This is the insulating body of an indoor 5.5 kV fuse filled with sand, and it must hold about 6 MPa inside while an arc burns. Measured from its middle, a metal cap at each end has its floor at 69.9 mm, an inside diameter of 23.36 mm and a rim ending at 44.4 mm; the cap is glued on, then its rim is rolled in to 22 mm inside diameter, up to 46.4 mm, as a lock. The floor bulges 0.7 mm inward over a 17.5 mm circle, and a contact sleeve of 24.18 mm bore covers the cap and reaches in to 41 mm. A wound core, 13.4 mm over its guides and 9.1 mm over its winding, slides in from one end and needs 2 mm of sand around the winding, while the surface between the sleeves needs 66 mm of creepage; 30,000 are needed a year.

Arc heat, pressure and creepage together point to glazed porcelain. It is extruded as a tube, turned green, fired, and ground where the caps sit.

The 14 mm bore passes the guides with 0.3 mm a side and leaves 2.45 mm of sand round the winding. The seats are 23.16 mm across, which gives the glue 0.1 mm a side. Behind each seat a 22 mm key groove takes the rolled rim. Its wall of 4 mm is the thinnest behind the chamfered mouths, and sees about 2.4 × 6 = 14 MPa of hoop stress.

The body is 25.4 mm across for 73.5 mm. A bevel then drops to a 22.8 mm groove that runs 0.75 mm under the sleeve, so the sleeve's mouth stays clear of the porcelain. Groove corners are rounded, because a sharp one would start a crack. The 2 mm chamfer at each mouth makes room for the bulge. The surface path is about 83 mm, so no sheds are needed.

The model, in build123d:

```python
"""Barrel."""

from build123d import *

LENGTH = 142
FERRULE_D = 25.4
FERRULE_T = 0.61  # stock gauge
TIGHT = 0.1  # on diameter
BOND = 0.1  # between each cap and its ceramic seat, a side
CAP_T = 0.46
CAP_D, CAP_END = FERRULE_D - 2 * FERRULE_T + TIGHT, LENGTH / 2 - FERRULE_T
BODY_D, BODY_L = 25.4, 73.5
GROOVE_D, GROOVE_R = 22.8, 1.5
GROOVE_W = 5  # the groove ends under the ferrule
KEY_D, KEY_END, KEY_R = 22, 46.5, 0.5
BORE_D, BORE_CHAMFER, SEAT_CHAMFER = 14, 2, 1
SEAT_D, BARREL_L = CAP_D - 2 * (CAP_T + BOND), 2 * (CAP_END - CAP_T)
SEAT_START = KEY_END + (SEAT_D - KEY_D) / 2


def corner(sketch, x, y):
    """The vertex of a sketch at that place."""
    return sketch.vertices().sort_by_distance((x, y))[0]


body, groove, key, seat, bore = BODY_D / 2, GROOVE_D / 2, KEY_D / 2, SEAT_D / 2, BORE_D / 2
shoulder, end = BODY_L / 2, BARREL_L / 2
root, step = shoulder + body - groove, shoulder + GROOVE_W
with BuildPart() as barrel:
    with BuildSketch(Plane.XZ) as wall:
        key_groove = [(groove, step), (key, step + groove - key), (key, KEY_END)]
        Polygon((bore, 0), (body, 0), (body, shoulder), (groove, root), *key_groove,
                (seat, SEAT_START), (seat, end), (bore, end), align=None)
        fillet(corner(wall, groove, root), GROOVE_R)
        fillet([corner(wall, *point) for point in key_groove], KEY_R)
        chamfer(corner(wall, seat, end), SEAT_CHAMFER)
        chamfer(corner(wall, bore, end), BORE_CHAMFER)
        mirror(about=Plane.XZ)
    revolve(axis=Axis.Z)

result = barrel.part
```
